The battery of an outdoor robot lifts out through an opening in the body's deck. We need the lid for it. Positions are from the middle of the opening, with x along its length.

- Opening: 300 × 94 mm.
- Six M4 threads wait in the deck and frame at x = 0 and ±130, y = ±60.
- A foam gasket, 3 mm thick and squeezed to 2 mm by spacer rings of 8 mm round the screws, lies between lid and deck.
- Two bow handles with M4 threads at 64 mm centres go on the outside.
- A foam pad under the lid's middle steadies the battery.
- Room on the deck ends 73 mm below the middle, and at screw heads 73 mm above it.
- Rain from any side, gloved hands, a battery change every shift.
- 20 a year.

The lid has to press a gasket evenly and survive daily handling. A flat sheet of 3 mm aluminium 6061-T6, cut by laser, does both.

At 330 × 134 mm it overlaps the opening by 15 mm at the ends and 20 mm along the sides. The side strips need the greater width because the screws run through them, 13 mm outside the opening, and the foam has to close round each 8 mm spacer. The spacers set the squeeze, so a heavy hand on the screws can't crush the gasket.

Holes of 4.5 mm give the M4 screws some play. The handles' holes are at x = ±48 and ±112, 28 mm below the middle. There the screw heads underneath hang inside the opening and stay off the gasket, and the middle is left to the battery's pad.

The corners are rounded to 12 mm for gloves.

The model, in FreeCAD:

```python
"""Hatch."""

import FreeCAD as App
import Part
from FreeCAD import Vector

CLEAR = {2.5: 2.9, 3: 3.4, 4: 4.5, 5: 5.5, 6: 6.6, 8: 9.0}
BODY_H = 520
WALL_HOLE = 13
WALL_SCREWS = (-130, 0, 130)
HATCH_Y, HATCH_W, HATCH_H, HATCH_T = -187, 330, 134, 3
HATCH_SCREWS = [(x, side * (HATCH_Y + BODY_H / 2 - WALL_HOLE)) for side in (-1, 1) for x in WALL_SCREWS]  # the lower row goes on through the deck into the frame
PULLS_AT, PULL_SPAN = ((-80, -28), (80, -28)), 64


def pad(w, h, r, t):
    blank = Part.makeBox(w, h, t, Vector(-w / 2, -h / 2, 0))
    corners = [e for e in blank.Edges if e.BoundBox.ZLength > t / 2]
    return blank.makeFillet(r, corners)


PULL_POINTS = [(x + side * PULL_SPAN / 2, y) for x, y in PULLS_AT for side in (-1, 1)]


def cut_sheet(blank, holes, t):
    """A flat blank less its holes, which are (points, diameter)."""
    drills = [Part.makeCylinder(d / 2, t + 2, Vector(x, y, -1)) for points, d in holes for x, y in points]
    return blank.cut(drills)


hatch = cut_sheet(pad(HATCH_W, HATCH_H, 12, HATCH_T), [(HATCH_SCREWS + PULL_POINTS, CLEAR[4])], HATCH_T)

result = hatch
Part.show(result)
```
